An eight-pole servo rotor is built from two identical magnet rows on one shaft, and this core carries one row. Eight flat-backed magnets, 6 mm wide, 7.9 mm long and 2.2 mm thick at the crown, must end up 19.4 mm across the crowns. The shaft seat is 8.97 mm in diameter, and both rows together take 16 mm of its length. One key, 3 mm wide, serves both and stands up to 5.69 mm from the axis. To cancel cogging, the second row must stand 7.5° round from the first. The core conducts the magnets' flux and passes on half of a 0.36 N m peak torque, at up to 5,000 rpm. At two per motor, 40,000 are needed a year.

The core has a constant section and must conduct flux, which suits pressed and sintered iron powder at 40,000 a year. Only the bore is reamed afterwards.

Taking the 2.2 mm crowns off a radius of 9.7 mm leaves 7.5 mm, so the section is an octagon 15 mm across flats. Each side is 6.2 mm, of which 5.8 mm stays flat once the corners are rounded by 0.5 mm, so a 6 mm magnet overhangs the flat by 0.1 mm at either edge. The length is 8 mm, half of the 16 mm.

The keyway lies 3.75° off the middle of a flat. A core that is turned over then stands 7.5° from its mate on the same key, so one press tool makes both rows. The slot is 3.1 mm wide and reaches 5.9 mm from the axis, clear of the key, with about 1.5 mm of iron left under the magnet. The 9 mm bore leaves 0.03 mm for retaining compound.

The model, in FreeCAD:

```python
"""Rotor core."""

import math
import FreeCAD as App
import Part
from FreeCAD import Vector

LEAD = 0.3  # lead-in chamfers
CORE_KEYWAY_W = 3.1
CORE_KEYWAY_DEPTH = 1.4
POLES, ROW_L, ROW_SKEW = 8, 8, 7.5
ROTOR_AF, ROTOR_BORE = 15, 9


def polar(r, angle):
    return Vector(r * math.cos(math.radians(angle)), r * math.sin(math.radians(angle)), 0)


def upright(shape):
    return [e for e in shape.Edges if e.BoundBox.ZLength > ROW_L / 2]


def rotor_core_body():
    corner_r = ROTOR_AF / 2 / math.cos(math.pi / POLES)
    points = [polar(corner_r, (i + 0.5) * 360 / POLES) for i in range(POLES)]
    section = Part.Face(Part.makePolygon(points + points[:1]))
    body = section.extrude(Vector(0, 0, ROW_L))
    return body.makeFillet(0.5, upright(body))


def core_keyway():
    """Lies half the skew off a pole, so a core that is turned over stands one skew from its mate."""
    top = ROTOR_BORE / 2 + CORE_KEYWAY_DEPTH
    keyway = Part.makeBox(top, CORE_KEYWAY_W, ROW_L, Vector(0, -CORE_KEYWAY_W / 2, 0))
    keyway = keyway.makeFillet(0.2, [e for e in upright(keyway) if e.CenterOfMass.x > top / 2])
    return keyway.rotated(Vector(0, 0, 0), Vector(0, 0, 1), ROW_SKEW / 2)


core = rotor_core_body().cut(Part.makeCylinder(ROTOR_BORE / 2, ROW_L))
bore_edges = [e for e in core.Edges if isinstance(e.Curve, Part.Circle) and abs(e.Curve.Radius - ROTOR_BORE / 2) < 0.01]
core = core.makeChamfer(LEAD, bore_edges)
core = core.cut(core_keyway())

result = core
Part.show(result)
```
